Design the buoyancy for the left side of a pool robot that must sink slowly and upright.
- Needed: about half a litre, as high and as far to the rear as the space allows.
- Datum: x from the robot's centre line, y rearward from mid-wheelbase, z from the pool floor, in mm.
- Below: a flat ledge with its top at z 138.5, from x 146 to 171 and from y -95 to 112. Behind it the track runs openly, up to z 133.
- Inside: the filter bay's wall, at x 134 near the ledge and 131 at z 225. At the rear it turns in behind y 121 and ends at y 162.
- Outside: the shell's inner face, at mid-length about x 175 at z 138, 168 at z 165 and 140 at z 227; at the tail about y 195.
- A screw post, 13.4 in diameter at its top, stands at x 156, y 76 and rises to z 165. There the shell's boss, 8.6 in diameter at its foot, comes down on it.
- Behind the bay, the space above z 170 and within x 100 belongs to a drain.
- 4 m of water, 5 to 40 °C. It goes in from above, before the shell.
- 40,000 a year.

Closed-cell foam keeps its buoyancy if it is nicked, where a hollow float would flood. It is foamed in a two-part mould, because its outer side follows the shell's curve.

The main body runs along the bay from y -40. Its section is roughly 2,000 mm² over 160 mm, about 0.32 litre. An arm round the tail, reaching in to x 40, brings it to about half a litre and puts lift at the rear. The arm stops at z 166, below the drain's space.

The top reaches up to z 225 to hold the lift high. The ends lean 1.5° and the side toward the bay 2° to leave the mould, and the foam stands 0.5 mm off the bay and a little off the shell, so it drops in freely.

An open slot 16 mm wide passes the screw post and, above it, the shell's boss. Behind the ledge the foam hangs free, 5.5 mm above the track. Ledge, bay and shell then shut the float in, and it needs no fastener.

The part in FreeCAD (millimetres):

```python
"""Left float."""

import math
import FreeCAD as App
import Part
from FreeCAD import Vector

WALL = 2.5
SIDES = (-1, 1)
FAR = 400  # beyond every piece
AXLE_Z = 66.5
HEM = (-210, 208, 187, 185, 5.8, 4.6, 84, 84)
SKIRT = (-202, 203, 182, 179, 5.1, 4.5, 137, 137)
CREASE = (-195, 199, 180, 174, 4.4, 4.2, 156, 162)
FLANK_FOOT = (-193, 197, 177, 170, 4.25, 4.1, 161, 168)
FLANK_TOP = (-187, 168, 152, 141, 4.1, 4.5, 193, 252)
SHOULDER = (-183, 165, 147.5, 137, 4.1, 4.5, 195.5, 254.5)
RIM = (-176, 161, 140, 131, 4.4, 4.7, 209, 266)
RING_POINTS = 28  # on each half
SUNK = 2.7  # depth of the panels sunk into the shell's sides
SHELL_T = 3
SHELL_SCREWS = [(s * 156, y) for s in SIDES for y in (-72, 76)]
RING_R = 60
TOP_Z = AXLE_Z + RING_R
TUB_FRONT = -126.5
BAY = [(134.7, TUB_FRONT, 18), (134.7, 121, 30), (99, 162, 20)]  # x, y, corner radius at its foot
BAY_LEAN = 2
WING_Z = 136
POST_D = 13.4
FLOAT_X, FLOAT_Y, FLOAT_Z = 176, (-40, 210), 225  # they leave the flooded robot 4 N of weight, and keep it upright as it sinks
FLOAT_ARM = (40, 166)  # inner end and top of the arm that runs on under the drain


def slope(angle):
    return math.tan(math.radians(angle))


def polar(r, angle):
    return r * math.cos(math.radians(angle)), r * math.sin(math.radians(angle))


def outline(points, z):
    """A closed wire at height z through (x, y, corner radius)."""
    corners, runs = [Vector(x, y, z) for x, y, r in points], []
    for k, (x, y, r) in enumerate(points):
        here = corners[k]
        if r:
            back = (corners[k - 1] - here).normalize()
            on = (corners[(k + 1) % len(points)] - here).normalize()
            half = back.getAngle(on) / 2
            middle = (back + on).normalize()
            runs.append((here + back * (r / math.tan(half)), here + middle * (r / math.sin(half) - r), here + on * (r / math.tan(half))))
        else:
            runs.append((here,))
    edges = []
    for run, after in zip(runs, runs[1:] + runs[:1]):
        if len(run) == 3:
            edges.append(Part.Arc(*run).toShape())
        if (after[0] - run[-1]).Length > 1e-6:
            edges.append(Part.LineSegment(run[-1], after[0]).toShape())
    return Part.Wire(edges)


def inset(points, by):
    """The corners of a convex, counterclockwise outline, moved inward."""
    corners = [Vector(x, y, 0) for x, y, r in points]
    moved = []
    for k, (x, y, r) in enumerate(points):
        a = (corners[k] - corners[k - 1]).normalize()
        b = (corners[(k + 1) % len(points)] - corners[k]).normalize()
        at = corners[k] + Vector(-a.y - b.y, a.x + b.x, 0) * (by / (1 + a.dot(b)))
        moved.append((at.x, at.y, r and r - by))
    return moved


def both(points):
    """An outline from its half on +x."""
    return list(points) + [(-x, y, r) for x, y, r in reversed(points)]


def prism(points, z0, z1, draft):
    """The outline drawn from z0 to z1; draft narrows it toward z1."""
    top = inset(points, (z1 - z0) * slope(draft))
    return Part.makeLoft([outline(points, z0), outline(top, z1)], True, True)


def block(x0, x1, y0, y1, z0, z1, r, draft):
    return prism([(x0, y0, r), (x1, y0, r), (x1, y1, r), (x0, y1, r)], z0, z1, draft)


def height(row, y):
    return row[6] + (row[7] - row[6]) * (y - row[0]) / (row[1] - row[0])


def under(row, lift=0.0):
    """All that lies under a ring's plane."""
    points = [(-FAR, -FAR), (FAR, -FAR), (FAR, height(row, FAR) + lift), (-FAR, height(row, -FAR) + lift)]
    side = Part.makePolygon([Vector(-FAR, y, z) for y, z in points + points[:1]])
    return Part.Face(side).extrude(Vector(2 * FAR, 0, 0))


def between(a, b, share):
    return tuple(p + (q - p) * share for p, q in zip(a, b))


def shrunk(row, by, drop=0.0):
    """The ring moved in by so much, on its own plane less drop."""
    y0, y1 = row[0] + by, row[1] - by
    return (y0, y1, row[2] - by, row[3] - by, row[4], row[5], height(row, y0) - drop, height(row, y1) - drop)


def beneath(row, depth):
    """The ring at a depth under the leaning skin."""
    return shrunk(row, 0.92 * depth, 0.4 * depth)


def spline(points, start, end):
    curve = Part.BSplineCurve()
    curve.interpolate(Points=points, Parameters=[float(k) for k in range(len(points))],
                      InitialTangent=start, FinalTangent=end)
    return curve.toShape()


def ring(row):
    """A closed section of the skin."""
    y0, y1, w0, w1, n0, n1 = row[:6]
    half = []
    for k in range(RING_POINTS + 1):
        c, s = polar(1, 180 * k / RING_POINTS - 90)
        n = n0 if s < 0 else n1
        r = (abs(c) ** n + abs(s) ** n) ** (-1 / n)
        share = (1 + r * s) / 2
        x, y = r * c * (w0 + (w1 - w0) * share), y0 + (y1 - y0) * share
        half.append(Vector(x, y, height(row, y)))
    front, rear = Vector(half[1].x, 0, 0), Vector(-half[-2].x, 0, 0)
    return Part.Wire([spline(half, front, rear),
                      spline([Vector(-p.x, p.y, p.z) for p in reversed(half)], rear, front)])


def skin(depth=0.0):
    """The shell's body, or what lies that deep inside it."""
    rows = [between(HEM, SKIRT, -0.1 * depth), SKIRT, CREASE, FLANK_FOOT, FLANK_TOP, SHOULDER, between(SHOULDER, RIM, 1 + 0.3 * depth)]
    return Part.makeLoft([ring(beneath(row, depth)) for row in rows], True, True)


def bay_body(depth=0.0):
    return prism(inset(both(BAY), depth), TOP_Z, 262, BAY_LEAN)


def make_left_float():
    """Closed-cell foam, shut in between ledge, bay and shell; its notch takes the post for the shell's rear screw."""
    foam = block(100, FLOAT_X, *FLOAT_Y, WING_Z + WALL, FLOAT_Z, 0, 1.5).common(under(FLANK_TOP, -5))
    arm = block(FLOAT_ARM[0], FLOAT_X, BAY[1][1], FLOAT_Y[1], WING_Z + WALL, FLOAT_ARM[1], 0, 1.5)
    foam = foam.fuse(arm).removeSplitter()
    foam = foam.common(skin(SHELL_T + SUNK + 0.4))
    (x, y), r = SHELL_SCREWS[-1], POST_D / 2 + 1.3
    notch = block(x - r, FAR, y - r, y + r, WING_Z, FLOAT_Z + 1, r - 0.1, -0.6)
    return foam.cut(bay_body(-0.5)).cut(notch)


result = make_left_float()
Part.show(result)
```
